A floor support is levelled by turning a nut on an M16 × 2 rod. Footfall must not turn the nut back, and this part prevents it. Datum: the nut's crown face, with z pointing into the nut.

- The crown is 22 mm in diameter and 5 mm high. Six slots, 4.5 mm wide and 60 degrees apart, open through to the thread.
- Above z = 5 mm is a hexagon, 24 mm across flats, which must stay free for a spanner.
- The crown face turns on a steel seat at z = 0; this part must not touch the seat or carry floor load.
- The rod enters from the hexagon's side.
- Stay within 27 mm diameter.
- Resist turning on the rod with at least 0.3 N m, at any angle, yet allow adjustment.
- Room air, changing humidity. Quantity: 400,000 a year.

The slots already lead to the thread, so the part can grip the rod through them. I make it a springy hoop in PA6, pushed onto the crown, with six inward pads.

The hoop is 25 mm outside and 21.9 mm inside, 0.1 mm tight on the crown. The pads are 4.3 mm wide, so they enter the 4.5 mm slots and key the ring to the nut. They reach in to a 15.1 mm bore, where the 16 mm thread beds into them. A 0.6 mm bevel on the hexagon's side leads the rod in.

With a height of 4.5 mm against the crown's 5 mm, the ring stays 0.5 mm off the seat.

It is injection moulded in a plain two-part mould, parted at half height, so the gripping faces need no draft. A 1.8 mm hole through each pad evens out the wall.

I estimate 0.7 to 1.6 N m when new and half that after creep. Both need testing.

The fit on the crown does not withstand the rod's entry. At a friction of 0.2 and a radius of 8 mm, that torque takes 440 to 1000 N on the pads in all, and the 45-degree bevel turns about as much into a push away from the hexagon; the 0.1 mm fit holds 120 N at best. So whenever the nut is run onto a rod's end, I have a fixture clamp ring and nut together until the rod is through the pads. A steel sleeve of 22.5 mm bore clears the crown and bears on the ring's rim; a fork astride the rod bears on the hexagon's far face, or the nut would climb out of the ring. From then on, the thread pressed into the pads holds the ring. Whether the pads take the push unharmed needs testing too.

The part in CadQuery (millimetres):

```python
"""Lock ring. Springy hoop round the nut's crown, clear of the load; it presses a cored pad through each slot onto the rod's thread.
z = 0 is the ring's lower face, 0.5 mm above the nut's crown face; z points into the nut."""

import cadquery as cq

CROWN_D = 22
SLOTS = 6
RING_D, RING_H = 25, 4.5
RING_TIGHT, PAD_W, PAD_CORE, PAD_LEAD = 0.1, 4.3, 1.8, 0.6  # a fixture backs the ring while the rod enters
PAD_BORE = 15.1                         # the 6g thread beds into the pads, as in a nylon-insert nut: about 1 N m

# each bar across the ring makes two opposite pads
bars = (
    cq.Workplane("XY")
    .polarArray(0, 30, 180 - 360 / SLOTS, SLOTS // 2)
    .box((CROWN_D + RING_D) / 2, PAD_W, RING_H, centered=(True, True, False))
)
lead = cq.Solid.makeCone(
    PAD_BORE / 2, PAD_BORE / 2 + PAD_LEAD, PAD_LEAD, pnt=cq.Vector(0, 0, RING_H - PAD_LEAD)
)

ring = (
    cq.Workplane("XY")
    .circle(RING_D / 2)
    .circle((CROWN_D - RING_TIGHT) / 2)
    .extrude(RING_H)
    .union(bars)
    .faces(">Z")
    .workplane(origin=(0, 0, RING_H))
    .hole(PAD_BORE)
    .polarArray((PAD_BORE + RING_D) / 4, 30, 360, SLOTS)
    .hole(PAD_CORE)
    .cut(lead)
)

result = ring
```
